The setting shaft of an iron thermostat climbs on an M6 × 1 thread, and this part is its nut. It sits in a 2 mm steel bracket, in an 8.4 mm hole.

Heights are from the bracket's underside, on the shaft axis:
- The shaft's thread runs from 3.4 mm below to 3.1 mm above at the lowest setting, and rises 0.9 mm from there. Its lower end has a 0.6 mm chamfer. The shaft is screwed in until its flat stands right, so the thread may lie up to 0.5 mm higher or lower than this.
- A shoulder on the shaft, 8 mm across, comes down to 4.6 mm above.
- A wave spring, 11 × 8.6 mm, stands on the bracket and needs centring. It lifts the shaft with 30 to 53 N.
- A live spring passes as close as 4.6 mm below. Keep 1.5 mm of air.

The user may push the shaft down with 50 N, and the end stop throws 85 N sideways on it, up to 7 mm up. The nut must neither turn nor lift out. It works up to 250 °C. Quantity: 200,000 a year.

The steady load is upward, from the spring, so the flange goes under the bracket, where that load seats it. It is 10 mm across and 2.6 mm deep, which leaves 2 mm to the live spring. A hard push on the shaft reverses the load, but the wave spring still carries at least 30 of the 50 N; the press fit has to hold 20 N.

An 8.5 mm knurled body grips the 8.4 mm hole. Above the bracket an 8.2 mm pilot, 1.4 mm high, centres the spring's 8.6 mm bore and stays clear of the shaft's shoulder. The thread is then 6 mm long, one diameter, and at least 4.8 mm of it is engaged at every setting.

The outside steps down in one direction with no undercut, so it can be cold headed from C10C wire, pierced, knurled and tapped. At this volume that wastes far less metal than turning. Nickel plating keeps rust out of the thread.

The part in FreeCAD (millimetres):

```python
"""Bush. Origin under the bracket, in which it is knurled. The pilot above centres the friction spring."""

import FreeCAD as App
import Part
from FreeCAD import Vector

bracket_t = 2
thread_d = 6
bush_d, bush_flange_d, bush_flange_h, pilot_d, pilot_h = 8.5, 10, 2.6, 8.2, 1.4

flange = Part.makeCylinder(bush_flange_d / 2, bush_flange_h, Vector(0, 0, -bush_flange_h))
bush = Part.makeCylinder(bush_d / 2, bracket_t)
pilot = Part.makeCylinder(pilot_d / 2, pilot_h, Vector(0, 0, bracket_t))
hole = Part.makeCylinder(thread_d / 2, bush_flange_h + bracket_t + pilot_h + 2, Vector(0, 0, -bush_flange_h - 1))

result = flange.multiFuse([bush, pilot]).cut(hole).removeSplitter()
Part.show(result)
```
